In each pole of a load switch, one conductor joins the bus tap below to the fixed contact above. It is held in a resin cradle.

- It carries 600 A, 12.5 kA for 1 s and 32.5 kA peak. Poles stand 165 mm apart.
- Datum: the upper M10 insert, whose upright face looks to the rear.
- The lower M10 insert faces down, 108 mm behind that face and 75 mm below the upper insert's axis. An 8 mm thick copper tap is clamped under the conductor by the same bolt.
- The contact stands upright, 32 mm in front of the face. Its 60 mm round foot rests 95 mm above the axis, and a 13.4 mm spigot reaches 8 mm below it.
- A 16 mm² lead from an arc coil ends on the conductor in front of the contact.
- The cradle is 84 mm wide inside. Its front wall rises 45 mm above the axis.
- Sealed in gas for life; 240 a year.

Three faces at different heights and directions have to be joined by copper. One flat bar with two right-angle bends reaches all of them, so there is no joint between tap and contact to heat up. I bend it from round-edged 40 x 8 mm bar, then drill it.

- **Section:** 600 A / 320 mm² is 1.9 A/mm². Beside an 11 mm bolt hole about 229 mm² is left. A fault makes 55 A/mm² there, which warms it by 55² x 0.021 / 3.4 ≈ 19 K in 1 s.
- **Bends:** the inside radius is 8 mm, one thickness.
- **Upper limb:** it passes 42 mm over the cradle's front wall. It ends 35 mm past the contact's centre, so the end face stands clear of the 60 mm foot and can take the coil's lead.
- **Contact hole:** 13.5 mm leaves a thin gap round the spigot for silver braze.

The model, in CadQuery:

```python
"""Switch link. In a load switch's pole it runs unbroken from the bus tap to the fixed contact.
Its origin is on the upper insert's axis, 8 mm behind the insert's face, at BOTTLE_Y and BOTTLE_Z in the switchgear; y points to the rear and z up."""

import cadquery as cq

Z = cq.Vector(0, 0, 1)
CLEAR = {3: 3.4, 4: 4.5, 5: 5.5, 8: 9, 10: 11, 12: 13.5, 16: 18}  # clearance holes
TANK_Y = 250
PIVOT_Z = 850
BAR_W = 40
BAR_T = 8
BAR_EDGE = 2
BAR_BEND = 12
CONTACT_Y = 110
CONTACT_DROP = 185
CONTACT_Z = PIVOT_Z - CONTACT_DROP
BOTTLE_Y = 150
BOTTLE_Z = 570
FRAME_LOW = 495
LOWER_TERMINAL = FRAME_LOW - BAR_T - BOTTLE_Z
TERMINAL_LINE = [(0, -22), (0, CONTACT_Z - BOTTLE_Z), (CONTACT_Y - BOTTLE_Y - 35, CONTACT_Z - BOTTLE_Z)]
SWITCH_LINK_LINE = [(TANK_Y - BOTTLE_Y + 25, LOWER_TERMINAL + BAR_T), (0, LOWER_TERMINAL + BAR_T), *TERMINAL_LINE[1:]]


def beside(line, gap):
    """The line that runs gap to the left of this one."""
    points = [cq.Vector(*p) for p in line]
    normals = [Z.cross(b - a).normalized() for a, b in zip(points, points[1:])]
    moved = [p + (m + n) * (gap / (1 + m.dot(n))) for p, m, n in zip(points, normals[:1] + normals, normals + normals[-1:])]
    return [(p.x, p.y) for p in moved]


line = SWITCH_LINK_LINE
holes = [((TANK_Y - BOTTLE_Y, LOWER_TERMINAL), "XY", 10), ((0, 0), "XZ", 10), ((CONTACT_Y - BOTTLE_Y, CONTACT_Z - BOTTLE_Z), "XY", 12)]

far = beside(line, BAR_T)
bar = cq.Workplane("YZ", origin=(-BAR_W / 2, 0, 0)).polyline(line + far[::-1]).close().extrude(BAR_W)

# the two bends, inside and outside
inner, outer = BAR_BEND - BAR_T / 2, BAR_BEND + BAR_T / 2
for corner, radius in [(line[1], inner), (far[1], outer), (far[2], inner), (line[2], outer)]:
    bar = bar.edges(cq.selectors.NearestToPointSelector((0, *corner))).fillet(radius)

# the long edges, but not those of the ends
bar = bar.faces("<X or >X").edges("not (<Y or >Y)").fillet(BAR_EDGE)

for place, plane, size in holes:
    bar = bar.cut(cq.Workplane(plane, origin=(0, *place)).circle(CLEAR[size] / 2).extrude(2 * BAR_T, both=True))

result = bar
```
